This link joins a robot's shoulder to its elbow, 250 mm above, and takes up to 137 N m at the lower joint and 56 N m at the upper; 1,200 a year, used indoors. Measured from its mid-plane, the lower end turns between cheeks 61 mm out, on a 100 mm bearing at 34 to 44 mm on the right and a 65 mm one at 52 to 59 on the left, and is driven by a reducer cup bolted on at 33 mm right with eight M6 on a 35 mm circle; the upper end straddles an elbow 133 mm wide and seats a gear housing (75 mm pilot) and a bearing plate (56 mm pilot), both at 77 mm. A 40 mm square motor lies across it 162 mm below the upper joint, cables pass through its left side, and the forearm, 65 mm in radius, folds to 39° in front and 45° behind.

The link must be light, hollow and forked. A gravity die casting in A356 with sand cores gives that; milled from solid it would start as a block of about 19 kg.

The lower barrel is 119 mm wide and the fork gap 136 mm, so each joint has 1.5 mm of air a side. The barrel's wall is about 5 mm. The reducer cup bolts to a 12 mm web, which offers its M6 screws up to two diameters of thread in aluminium. At 9 kN each they hold 8 × 9 × 0.15 × 17.5 = 189 N m by friction, above the 137 N m peak.

The cheeks are 9 mm thick at the upper seats. Front and rear are scooped out by cylinders of 67.5 mm radius, whose axes pass through the upper joint at 37° and 40° to the link. They let the folded forearm lie partly inside the arm's outline.

The part in CadQuery (millimetres):

```python
"""Upper arm."""

import math
import cadquery as cq

UPPER_ARM = 250
DRAFT = math.tan(math.radians(1.1))
STOCK = 1  # on cast faces that are machined
LEAD = 0.5
MARK_W = 4.4  # the origin notches
PITCH = {2: 0.4, 2.5: 0.45, 3: 0.5, 4: 0.7, 5: 0.8, 6: 1, 8: 1.25, 10: 1.5}
SLOT_ROOM = 2
# each side is a plane and the way outward along its normal
BOTTOM = (cq.Plane.named("XY"), -1)
RIGHT, LEFT = (cq.Plane.named("XZ"), 1), (cq.Plane.named("XZ"), -1)
FRONT, REAR = (cq.Plane.named("YZ"), 1), (cq.Plane.named("YZ"), -1)
CENTRE = (0, 0)


def plane_at(side, level, at=CENTRE):
    """The plane at a level of a side, its z pointing outward."""
    plane, way = side
    return cq.Plane(plane.toWorldCoords((at[0], at[1], way * level)), plane.xDir, plane.zDir * way)


def polar(r, angle, at=CENTRE):
    return at[0] + r * math.cos(math.radians(angle)), at[1] + r * math.sin(math.radians(angle))


def bearing_to(a, b):
    return math.degrees(math.atan2(b[1] - a[1], b[0] - a[0]))


def bolt_circle(pcd, count, start=0, at=CENTRE):
    return [polar(pcd / 2, start + 360 * k / count, at) for k in range(count)]


def disc(d, at=CENTRE):
    return [(*at, d / 2)]


def oblong(u0, u1, v0, v1, r):
    return [(u1 - r, v1 - r, r), (u0 + r, v1 - r, r), (u0 + r, v0 + r, r), (u1 - r, v0 + r, r)]


def pad(width, height, r, at=CENTRE):
    return oblong(at[0] - width / 2, at[0] + width / 2, at[1] - height / 2, at[1] + height / 2, r)


def slot(a, b, width):
    return [(*a, width / 2), (*b, width / 2)]


def moved(shape, at, turn=0):
    return [(*polar(math.hypot(u, v), bearing_to(CENTRE, (u, v)) + turn, at), *rest) for u, v, *rest in shape]


def both_v(half):
    """A half above the u axis, followed by its mirror image."""
    return half + [(u, -v, r) for u, v, r in reversed(half) if v]


def both_u(half):
    return half + [(-u, v, r) for u, v, r in reversed(half) if u]


def rounded(corners):
    """The shape of a polygon whose corners (u, v, radius) are filleted."""
    shape = []
    for a, b, c in zip(corners[-1:] + corners, corners, corners[1:] + corners[:1]):
        way = bearing_to(a, b)
        bend = (bearing_to(b, c) - way + 180) % 360 - 180
        r = math.copysign(b[2], bend)
        shape.append((*polar(r / math.cos(math.radians(bend / 2)), way + bend / 2 + 90, b), r))
    return shape


def arcs(shape, inset=0):
    """Centre, signed radius, first normal and sweep of each arc of a shape that is shrunk by inset."""
    normals = [bearing_to(a, b) - math.degrees(math.acos((a[2] - b[2]) / math.dist(a[:2], b[:2])))
               for a, b in zip(shape, shape[1:] + shape[:1])]
    result = []
    for (u, v, r), first, last in zip(shape, normals[-1:] + normals, normals):
        sweep = (last - first) % 360 if r > 0 else -((first - last) % 360)
        radius = max(r - inset, 0.4) if r > 0 else min(r - inset, -0.4)
        shift = (r - inset - radius) / math.cos(math.radians(sweep / 2))
        result.append((polar(shift, first + sweep / 2, (u, v)), radius, first, sweep))
    return result


def section(side, level, shape, inset=0):
    """The outline of a shape at a level."""
    plane, way = side
    outline = cq.Workplane(plane).workplane(offset=way * level)
    if len(shape) == 1:
        u, v, r = shape[0]
        return outline.moveTo(u, v).circle(r - inset)
    runs = [[polar(r, first + sweep * k / 2, at) for k in range(3)] for at, r, first, sweep in arcs(shape, inset)]
    start, middle, end = runs[0]
    outline = outline.moveTo(*start).threePointArc(middle, end)
    for start, middle, end in runs[1:]:
        outline = outline.lineTo(*start).threePointArc(middle, end)
    return outline.close()


def prism(side, shape, low, high, inset=0):
    return section(side, low, shape, inset).extrude(side[1] * (high - low))


def tapered(side, shape, *levels):
    """A loft of one shape through (level, inset) pairs."""
    wires = [section(side, level, shape, inset).val() for level, inset in levels]
    return cq.Workplane(obj=cq.Solid.makeLoft(wires, True))


def boss(side, shape, low, high, inset=0):
    """True to the shape at its top, with draft toward its root."""
    return tapered(side, shape, (low, inset - (high - low) * DRAFT), (high, inset))


def recess(side, shape, low, high, inset=0):
    """True to the shape at its mouth, with draft toward its floor."""
    return tapered(side, shape, (low, inset + (high - low) * DRAFT), (high, inset))


def drafted(shape, half):
    """A side profile with draft both ways from the parting at y = 0."""
    return tapered(RIGHT, shape, (-half, 0), (0, -half * DRAFT), (half, 0))


def tap_drill(d):
    return 6.8 if d == 8 else round(d - PITCH[d], 2)


def flat(side, level, shape, height=4):
    return prism(side, shape, level, level + height)


def drilled(side, level, points, profile):
    """A revolved (radius, height) profile at each point of a side."""
    hole = cq.Workplane("XZ").polyline(profile).close().revolve(360, (0, 0), (0, 1)).val()
    return [hole.moved(cq.Location(plane_at(side, level, p))) for p in points]


def bore(side, level, at, d, depth, fit=False):
    r = d / 2
    mouth = [(r + LEAD, 0), (r, -LEAD)] if fit else [(r, 0)]
    return drilled(side, level, [at], [(0, 0), *mouth, (r, -depth), (0, -depth)])


def holes(side, level, points, d, depth, kind="drill", through=False):
    r = d / 2
    if through or kind == "flat":
        return drilled(side, level, points, [(0, 0), (r, 0), (r, -depth), (0, -depth)])
    core, deep, step = r, depth, []
    if kind == "tap":
        core, deep = tap_drill(d) / 2, depth + 2.5 * PITCH[d]
        step = [(core, -depth), (core, -deep)]
    tip = (0, -deep - core * math.tan(math.radians(20)))
    return drilled(side, level, points, [(0, 0), (r, 0), (r, -depth), *step, tip])


def grown(shape, by):
    return [(*at, r) for at, r, _, _ in arcs(shape, -by)]


def barrel(r, flat, corner):
    """A circle with two flats along u."""
    u = math.sqrt((r - corner + 0.02) ** 2 - (flat - corner) ** 2)
    v = flat - corner
    return [(0, 0, r), (u, v, corner), (-u, v, corner), (0, 0, r), (-u, -v, corner), (u, -v, corner)]


def origin_mark(side, level, a, b):
    """One half of a notch across a joint; the halves line up at the joint's zero."""
    return flat(side, level, slot(a, b, MARK_W), 8)


def pitch_radius(pitch, teeth):
    return teeth * pitch / (2 * math.pi)


def centres(pitch, motor_teeth, gear_teeth, belt_teeth):
    """The distance between the pulleys at which the belt is taut."""
    r1, r2 = pitch_radius(pitch, gear_teeth), pitch_radius(pitch, motor_teeth)
    distance, lean = 0, 0
    for _ in range(8):
        distance = (belt_teeth * pitch - math.pi * (r1 + r2) - 2 * lean * (r1 - r2)) / (2 * math.cos(lean))
        lean = math.asin((r1 - r2) / distance)
    return distance


def tight_seat(od):
    """The bore for a pressed outer ring."""
    return od - max(0.01, round(0.0004 * od, 2))


GEAR_CUP, GEAR_BOSS, GEAR_BORE = 24, 46, 24
BOSS_HOLES = bolt_circle(35, 8)
MOTOR_SQUARE = 40
J3_AT = (0, UPPER_ARM)
J3_BELT_WAY = 268.5
J3_MOTOR_AT = polar(centres(3, 30, 42, 144), J3_BELT_WAY, J3_AT)
J2_BEARING_OD = 100
SUPPORT_BEARING_OD, SUPPORT_BEARING_WIDTH = 65, 7

CHEEK_IN = 61
CHEEK_OUT = 85
CHEEK_WALL = 3.5
ARM_COVER_GATE = (0, 61.5)
GATE_POCKET_D, GATE_POCKET_DEPTH = 9, 0.6  # in the casting, for the gate's vestige
J2_SEAT = 57
ARM_PLATE_PILOT = 56
ARM_PLATE_SCREWS = bolt_circle(66, 5)
CABLE_PLATE_SCREWS = [(0, 14), (0, -14)]
J3_BRAKE_HOLE = (-33.5, 106.5)
LEAD_HOLE = 6.5
BARREL_HALF, FORK_HALF, FORK_ROOT, SCOOP_R = 59.5, 68, 130, 67.5
SCOOPS = (37, -40)  # lean of the front and rear scoops, whose axes pass through J3
ARM_BARREL = [(0, 0, 57), (42, 100, 6), (-42, 100, 6)]
ARM_SIDE = both_u([(11.5, 98.5, 37), (245.3, 212, -200), (*J3_AT, 48)])
ARM_SCREWS = [(42.5, UPPER_ARM, 0), (-42.5, UPPER_ARM, 180), (42.5, 130, 0), (-42.5, 130, 180)]
ARM_WALL, J2_WEB = 5, 21
J3_FLOOR = 74
J3_WALL = 77
J3_PLATE_SEAT = 65.5
J3_PILOT = 75
J3_FLANGE = barrel(44.2, 38.3, 6.5)
J3_FLANGE_SCREWS = [polar(40.7, middle + 18 * k - 45) for middle in (0, 180) for k in range(6)]
SMALL_PLATE_SHAPE = rounded(both_v([(31.5, 5, 3), (20, 20, 5), (-20, 20, 5), (-31.5, 5, 3)]))
SMALL_PLATE_SCREWS = [(25, 0), (-25, 0)]
J3_RIB, J3_RIB_FACE = oblong(-9, 8.5, 128, 201, 3), 61  # the elbow's stop screws meet it
ARM_WINDOW = oblong(-17, 15, 70, 112, 12)
ARM_TIE_AT, ARM_TIE_SEAT = (0, 150), 77
ARM_EARTH, ARM_EARTH_SEAT = (27, 160), 79
ARM_SEAMS = [rounded([(way * 51, 55, 0.5), (way * 63, 55 - way * 12, 2), (way * 63, 55 + way * 12, 2)]) for way in (1, -1)]
BUMPERS = [(75, 106), (-75, 106)]
BUMPER_D, BUMPER_HEAD, BUMPER_SEAT = 4, 8, 48
J2_BOSS_AT = J2_SEAT - GEAR_CUP


def cheek_pocket(side, shape, floor, screws, pads):
    """The hollow under a side cover, with the cover's screw bosses and (shape, top) pads left standing."""
    hollow = recess(side, shape, floor, CHEEK_OUT + 2, CHEEK_WALL)
    for u, v, way in screws:
        hollow = hollow.cut(boss(side, slot((u, v), polar(8, way, (u, v)), 7.6), floor - 1, CHEEK_OUT + 3))
    for pad_shape, top in pads:
        hollow = hollow.cut(boss(side, pad_shape, floor - 1, top))
    return hollow


def upper_arm_outside():
    ties = [(disc(9, p), ARM_TIE_SEAT) for p in moved(CABLE_PLATE_SCREWS, ARM_TIE_AT, 90)] + [(disc(10, ARM_EARTH), ARM_EARTH_SEAT + STOCK)]
    body = drafted(ARM_SIDE, CHEEK_OUT + STOCK).union(drafted(ARM_BARREL, BARREL_HALF))
    for seam in ARM_SEAMS:
        body = body.cut(tapered(RIGHT, seam, (-CHEEK_IN, 0), (0, CHEEK_IN * DRAFT), (CHEEK_IN, 0)))
    for side in (LEFT, RIGHT):
        pads = [(disc(93, J3_AT), J3_WALL + STOCK)] + (ties if side is LEFT else [])
        body = body.cut(cheek_pocket(side, ARM_SIDE, J3_FLOOR, ARM_SCREWS, pads))
    # room for the J3 motor plate
    return body.cut(recess(RIGHT, both_u([(11.5, 98.3, 32.5), (36, 111, 6)]), J3_PLATE_SEAT + STOCK, J3_FLOOR + 1))


def scoop(lean, r):
    axis = cq.Plane((0, 0, UPPER_ARM), (0, 1, 0), (math.sin(math.radians(lean)), 0, -math.cos(math.radians(lean))))
    return prism((axis, 1), disc(2 * r), 20, 215)


def upper_arm_cores():
    fork = oblong(-FORK_HALF, FORK_HALF, FORK_ROOT, 360, 30)
    gap = prism(FRONT, fork, -70, 70)
    for lean in SCOOPS:
        gap = gap.union(scoop(lean, SCOOP_R))
    gap = (
        gap.intersect(drafted(oblong(-62, 62, 0, 315, 5), 80))
        .cut(prism(LEFT, J3_RIB, J3_RIB_FACE, 70))
        .union(prism(RIGHT, disc(J3_PILOT - 2 * STOCK, J3_AT), 60, J3_WALL + STOCK))
        .union(prism(LEFT, disc(ARM_PLATE_PILOT - 2 * STOCK, J3_AT), 60, J3_WALL + STOCK))
    )
    room = (
        prism(RIGHT, ARM_BARREL, ARM_WALL - BARREL_HALF, BARREL_HALF - ARM_WALL, ARM_WALL - 0.5)
        .union(prism(RIGHT, both_u([(11.5, 99, 31), (40, 140, 3)]), -FORK_HALF, 58))
        .cut(prism(FRONT, fork, -70, 70, -ARM_WALL))
    )
    for lean in SCOOPS:
        room = room.cut(scoop(lean, SCOOP_R + ARM_WALL - 0.5))
    room = (
        room.cut(prism(RIGHT, disc(J2_BEARING_OD + 2 * ARM_WALL), J2_BOSS_AT - 6, 70))  # web and wall round the J2 reducer
        .cut(prism(RIGHT, disc(GEAR_BOSS + 4), J2_WEB, 70))
        .cut(prism(LEFT, disc(SUPPORT_BEARING_OD + 2 * ARM_WALL), 47, 70))
        .union(prism(LEFT, disc(SUPPORT_BEARING_OD - 5 - 2 * STOCK), 40, BARREL_HALF + 20))
        .union(prism(LEFT, ARM_WINDOW, 50, J3_FLOOR + 10))
        .union(prism(RIGHT, pad(MOTOR_SQUARE + 2, MOTOR_SQUARE + 2 * SLOT_ROOM, 5, J3_MOTOR_AT), 50, J3_FLOOR + 10))
        .union(prism(RIGHT, disc(GEAR_BORE - 2 * STOCK), 10, 40))
        .union(prism(RIGHT, disc(J2_BEARING_OD - 2 * STOCK), J2_BOSS_AT + 1 + STOCK, BARREL_HALF + 20))
    )
    return [gap, room]


def upper_arm_flats():
    flats = []
    for side in (LEFT, RIGHT):
        flats += [
            flat(side, CHEEK_OUT, grown(ARM_SIDE, 4), 2),  # cover rim
            flat(side, CHEEK_OUT - GATE_POCKET_DEPTH, disc(GATE_POCKET_D, ARM_COVER_GATE), 2),  # gate pocket
        ]
    return flats + [
        flat(RIGHT, J3_WALL, moved(J3_FLANGE, J3_AT, 90), 2),  # spline housing seat
        flat(RIGHT, J3_PLATE_SEAT, moved(grown(SMALL_PLATE_SHAPE, SLOT_ROOM), J3_MOTOR_AT), CHEEK_OUT - J3_PLATE_SEAT),  # motor plate seat
        flat(LEFT, J3_WALL, moved(J3_FLANGE, J3_AT, 90), 2),  # arm plate seat
        flat(BOTTOM, 57.8, pad(24, 40, 11), 2),  # gate
        *[origin_mark(FRONT, 56, (way * 55, 0), (way * 62, 0)) for way in (1, -1)],
        *[origin_mark(FRONT, 47.2, (way * 65, UPPER_ARM), (way * 72, UPPER_ARM)) for way in (1, -1)],
    ]


def upper_arm_holes():
    drills = []
    for side in (LEFT, RIGHT):
        drills += holes(side, CHEEK_OUT, [p[:2] for p in ARM_SCREWS], 4, 8.5, "tap")  # cover screws
        drills += holes(side, BARREL_HALF, [(41, 62), (-41, 62)], 8, 7, "tap", True)  # J2 stop holes
    return drills + [
        *bore(RIGHT, BARREL_HALF, CENTRE, tight_seat(J2_BEARING_OD), BARREL_HALF - J2_BOSS_AT - 1, True),  # J2 bearing seat
        *bore(RIGHT, J2_BOSS_AT + 1, CENTRE, J2_BEARING_OD - 6, 1),  # flexspline seat
        *bore(RIGHT, J2_BOSS_AT, CENTRE, GEAR_BORE, J2_BOSS_AT - J2_WEB + 1, True),  # spacer pilot
        *bore(RIGHT, J3_WALL, J3_AT, J3_PILOT, 10, True),  # spline housing pilot
        *holes(RIGHT, J2_BOSS_AT, BOSS_HOLES, 6, J2_BOSS_AT - J2_WEB, "tap", True),  # flexspline screws
        *holes(RIGHT, J3_WALL, moved(J3_FLANGE_SCREWS, J3_AT, 90), 3, J3_WALL - FORK_HALF, "tap", True),  # spline housing screws
        *holes(RIGHT, J3_PLATE_SEAT, moved(SMALL_PLATE_SCREWS, J3_MOTOR_AT), 4, 7.5, "tap", True),  # motor plate screws
        *holes(RIGHT, J3_PLATE_SEAT + STOCK, [J3_BRAKE_HOLE], LEAD_HOLE, 9, through=True),  # brake leads
        *bore(LEFT, BARREL_HALF, CENTRE, tight_seat(SUPPORT_BEARING_OD), SUPPORT_BEARING_WIDTH + 0.5, True),  # support bearing seat
        *bore(LEFT, BARREL_HALF - SUPPORT_BEARING_WIDTH - 0.5, CENTRE, SUPPORT_BEARING_OD - 5, 6),  # cable way
        *bore(LEFT, J3_WALL, J3_AT, ARM_PLATE_PILOT, 10, True),  # arm plate pilot
        *holes(LEFT, J3_WALL, moved(ARM_PLATE_SCREWS, J3_AT, 90), 4, J3_WALL - FORK_HALF, "tap", True),  # arm plate screws
        *holes(LEFT, ARM_TIE_SEAT, moved(CABLE_PLATE_SCREWS, ARM_TIE_AT, 90), 4, 5, "tap"),  # cable plate screws
        *holes(LEFT, ARM_EARTH_SEAT + STOCK, [ARM_EARTH], 12, STOCK, "flat"),  # earth face
        *holes(LEFT, ARM_EARTH_SEAT, [ARM_EARTH], 4, 6.5, "tap"),  # earth screw
        *holes(FRONT, BUMPER_SEAT + 2, BUMPERS, BUMPER_HEAD, 2, "flat"),  # bumper seats
        *holes(FRONT, BUMPER_SEAT, BUMPERS, BUMPER_D, 5, "flat"),  # bumper holes
        *holes(REAR, 48, [(-75, 140)], 3.5, 1.2),  # rear holes
        *holes(REAR, 45.8, [(-75, 222)], 3.5, 1.2),
    ]


link = upper_arm_outside()
for core in upper_arm_cores():
    link = link.cut(core)

# flats one by one, then all bores and holes
for face in upper_arm_flats():
    link = link.cut(face)

result = cq.Workplane(obj=link.val().cut(*upper_arm_holes()).clean())
```
